A slider needs a bearing surface between itself and the steel tube that it runs in.

- Slider's groove: floor 12.0 mm across and 3.1 mm wide. It is reached only over a lip 13 mm across and 0.7 mm long, whose outer end is chamfered by 0.3 mm, to 12.4 mm across.
- Tube: stainless, 15.0 mm bore, smooth apart from a 2.53 mm slot along the top and a 3.4 mm hole underneath, which the ring slides across.
- Motion: 25 mm strokes at 5 mm/s, 500,000 lifts, without grease.
- Side load: about 2 N.
- Surroundings: air, from room temperature to 50 °C, with a motor close behind that adds heat.
- The slider must neither rattle noticeably nor bind when warm.
- 1,500 a year.

Light load, slow motion and no grease suit acetal on stainless steel. I turn and part it from rod, since such a plain ring doesn't earn a mould at 1,500 a year.

It has to pass a 13 mm lip and then sit on 12 mm, so it is split, with a 2 mm gap. The wall is 1.44 mm, thin enough to spring open that far. The split also lets the ring grow along its circumference. A closed ring would lose more than half of its clearance over a 50 K rise, because acetal expands far more than the tube.

The outside is 14.88 mm, which leaves 0.06 mm all round. The length of 3 mm leaves 0.1 mm in the groove. Both outer rims are chamfered by 0.3 mm so that they don't scrape, and one inner rim is chamfered to lead the ring over the lip.

The model, in build123d:

```python
"""Guide ring. Split, so that it springs over the slider's lip and warmth can't bind it in the bore."""

from build123d import *

EDGE = 0.3
BASE = (Align.CENTER, Align.CENTER, Align.MIN)
BORE_D = 15
RING_SEAT_D = 12
RING_L = 3
RING_PLAY = 0.12
RING_GAP = 2


def rims(part, d, z):
    """The round edges of diameter d at height z."""
    return [e for e in part.edges().filter_by(GeomType.CIRCLE) if abs(e.radius - d / 2) < 1e-4 and abs(e.center().Z - z) < 1e-4]


with BuildPart() as ring:
    Cylinder((BORE_D - RING_PLAY) / 2, RING_L, align=BASE)
    Hole(RING_SEAT_D / 2)
    chamfer(rims(ring.part, BORE_D - RING_PLAY, 0) + rims(ring.part, BORE_D - RING_PLAY, RING_L) + rims(ring.part, RING_SEAT_D, RING_L), EDGE)
    with Locations((BORE_D / 2, 0)):
        Box(BORE_D, RING_GAP, RING_L, align=BASE, mode=Mode.SUBTRACT)

result = ring.part
```
